A mower's chassis rail is an angle, open on its inner side. This part closes it, and supports the pins on which the deck lift turns.

Measure from the rail's front end, and down from the underside of its top flange.

1. The web stands under the flange's inner edge. The rail's outer wall is parallel to it.
2. Two 16 mm pivot pins pass through it, 91 and 373 mm behind the front end and 45 mm down. Each carries its load beyond the web, so when the deck sticks it can press on the web with 8 kN in any direction across its axis.
3. A crossmember, 40 mm long by 60 high, is welded to its inner face, centred 23 mm back and 29 mm down.
4. The mower's deck rises to 81 mm below the flange.
5. A gearbox fills the space from 577 mm back.
6. It works outdoors, and is painted with the chassis. 600 are needed a year.

A flat 4 mm plate of S235 is enough. A pin's 8 kN over 16 x 4 mm presses with 125 MPa. Laser cutting gives outline and holes in one step, and the plate needs no fold because the flange above it already stiffens the rail.

The web is 76 mm deep, which leaves 5 mm over the raised deck. It is 557 mm long, so it ends 20 mm ahead of the gearbox. Its lower rear corner is rounded to 20 mm.

The pin holes are 16.3 mm. That lets a pin slide in after welding and painting, yet keeps it close to its second support in the outer wall. There is also a 14 mm spare hole between the pivots.

CAD program (FreeCAD, mm):

```python
"""Rail web. x points forwards and z up, from the mower's origin: the rail's front end is at x = 437, the underside of its top flange at z = 356, and y = 0 is the middle of the plate."""

import FreeCAD as App
import Part
from FreeCAD import Vector

PLATE = 4
RAIL_Z = 360
RAIL_LOW = 280
FRONT_X = 437
PIVOTS_X, PIVOT_Z = (346, 64), 311
BUSH = (16, 22, 16, 28, 3)  # the deck lift's bushes, which turn on the pins: bore, outside, length, flange's diameter and thickness; only the bore is used here
REAR_X = -120


def hole(x, z, radius):
    """A cylinder along y, through the whole plate."""
    return Part.makeCylinder(radius, PLATE + 2, Vector(x, -PLATE / 2 - 1, z), Vector(0, 1, 0))


web = Part.makeBox(FRONT_X - REAR_X, PLATE, RAIL_Z - PLATE - RAIL_LOW, Vector(REAR_X, -PLATE / 2, RAIL_LOW))

# the lower rear corner is rounded
corner = [e for e in web.Edges if e.CenterOfMass.distanceToPoint(Vector(REAR_X, 0, RAIL_LOW)) < 0.01]
web = web.makeFillet(20, corner)

holes = [hole(x, PIVOT_Z, BUSH[0] / 2 + 0.15) for x in PIVOTS_X]
holes.append(hole(168, 344, 7))  # spare hole

result = web.cut(holes)
Part.show(result)
```
